Each jaw of a log grapple swings on one such pin, 400 a year, in greased bushes that hirers neglect. From the jaw's middle, its fork's outer faces lie 145 mm to each side and the body's hardened 45 mm bushes reach from 80.5 to 130.5; the pin must turn with the jaw, for which a 10 mm high stop stands on one outer face, 24 mm from the pin's axis. At worst a cylinder eye 44 mm wide, centred 31 from the middle, pushes on the pin with 166 kN, when a blow on the shut jaws lifts the 80 mm cylinder's relief at 330 bar, and fitters must be able to draw the pin without cutting anything.

Bending settles the steel and diameter. Held at the bushes' inner ends, the pin sees at most 166 × 49.5 × 111.5 / 161 × (1 - 44 / 322), or 4.9 kN m. At 44.9 mm that is 550 MPa, against a yield of about 650 for 42CrMo4; a 40 mm pin would reach 780. It is turned, then induction hardened, ground and hard chromed to survive missed greasing.

A 60 mm head has a flat 23.5 mm from the axis, which meets the stop and makes the pin turn with the jaw. An undercut with a rounded root lets the grinding wheel run out at the head.

The shank is 292 mm long in a 290 fork. The washer and castle nut on its M20 × 1.5 end therefore clamp on the pin's shoulder and cannot squeeze the fork. A 4 mm cross hole takes the split pin.

The part in build123d (millimetres):

```python
"""Pivot pin. Z is its axis: z = 0 is the head's underside, on the fork's outer face 145 from the jaw's middle, and the shank runs down from there."""

from build123d import *

PIVOT_D = 45
PIN_PLAY = 0.1
PIVOT_FLOAT = 2
LEAD = 1  # lead-in chamfer of bores and pins
UNDERCUT = (0.5, 1, 3)  # depth and root radius, floor and width of the groove where a ground face meets a shoulder
EAR_T, EAR_Y = 12, 133
EAR_OUT = EAR_Y + EAR_T
PIN_HEAD_T = 10
PIVOT_HEAD_D = 60
PIVOT_FLAT = 23.5
PIVOT_THREAD = 20
PIVOT_TAIL = 27
PIVOT_RELIEF = (17.6, 4)
PIVOT_WASHER_T = 6
SPLIT_HOLE = 4
CASTLE_HEX = 10
CASTLE_SLOT = 4.5
SPLIT_AT = PIVOT_WASHER_T + CASTLE_HEX + CASTLE_SLOT / 2  # from the pin's shoulder
PIVOT_PIN_L = 2 * EAR_OUT + PIVOT_FLOAT


def turned(*points):
    """A solid of revolution about Z through (diameter, z) points."""
    with BuildPart() as part:
        with BuildSketch(Plane.XZ):
            with BuildLine():
                Polyline(*[(d / 2, z) for d, z in points], close=True)
            make_face()
        revolve(axis=Axis.Z)
    return part.part


def undercut(d, z, way):
    """The groove in a ground diameter d at a shoulder z, as points from the shoulder onward."""
    depth, floor, width = UNDERCUT
    return [(d - 2 * depth, z), (d - 2 * depth, z + way * floor), (d, z + way * width)]


def undercut_root(part, d, z):
    return min(bore_edges(part, d - 2 * UNDERCUT[0]), key=lambda e: abs(e.center().Z - z))


def radial(radius, angle, z=0):
    """A place on a cylinder about Z, with its own z pointing outward."""
    return Rot(0, 0, angle) * Pos(radius, 0, z) * Rot(0, 90, 0)


def bore_edges(part, d):
    return [e for e in part.edges().filter_by(GeomType.CIRCLE) if abs(e.radius - d / 2) < 1e-4]


d, end, (relief_d, relief_l) = PIVOT_D - PIN_PLAY, -PIVOT_PIN_L - PIVOT_TAIL, PIVOT_RELIEF
with BuildPart() as part:
    add(turned((0, PIN_HEAD_T), (PIVOT_HEAD_D - 2 * LEAD, PIN_HEAD_T), (PIVOT_HEAD_D, PIN_HEAD_T - LEAD), (PIVOT_HEAD_D, 0), *undercut(d, 0, -1), (d, LEAD - PIVOT_PIN_L),
               (d - 2 * LEAD, -PIVOT_PIN_L), (relief_d, -PIVOT_PIN_L), (relief_d, -PIVOT_PIN_L - relief_l), (PIVOT_THREAD, -PIVOT_PIN_L - relief_l),
               (PIVOT_THREAD, end + LEAD), (PIVOT_THREAD - 2 * LEAD, end), (0, end)))
    fillet(undercut_root(part, d, 0), UNDERCUT[0])
    with Locations((PIVOT_FLAT, 0)):
        Box(PIVOT_HEAD_D, PIVOT_HEAD_D, PIN_HEAD_T, align=(Align.MIN, Align.CENTER, Align.MIN), mode=Mode.SUBTRACT)  # bears on the pin stop
    with Locations(radial(0, 0, -PIVOT_PIN_L - SPLIT_AT)):
        Cylinder(SPLIT_HOLE / 2, PIVOT_D, mode=Mode.SUBTRACT)

result = part.part
```
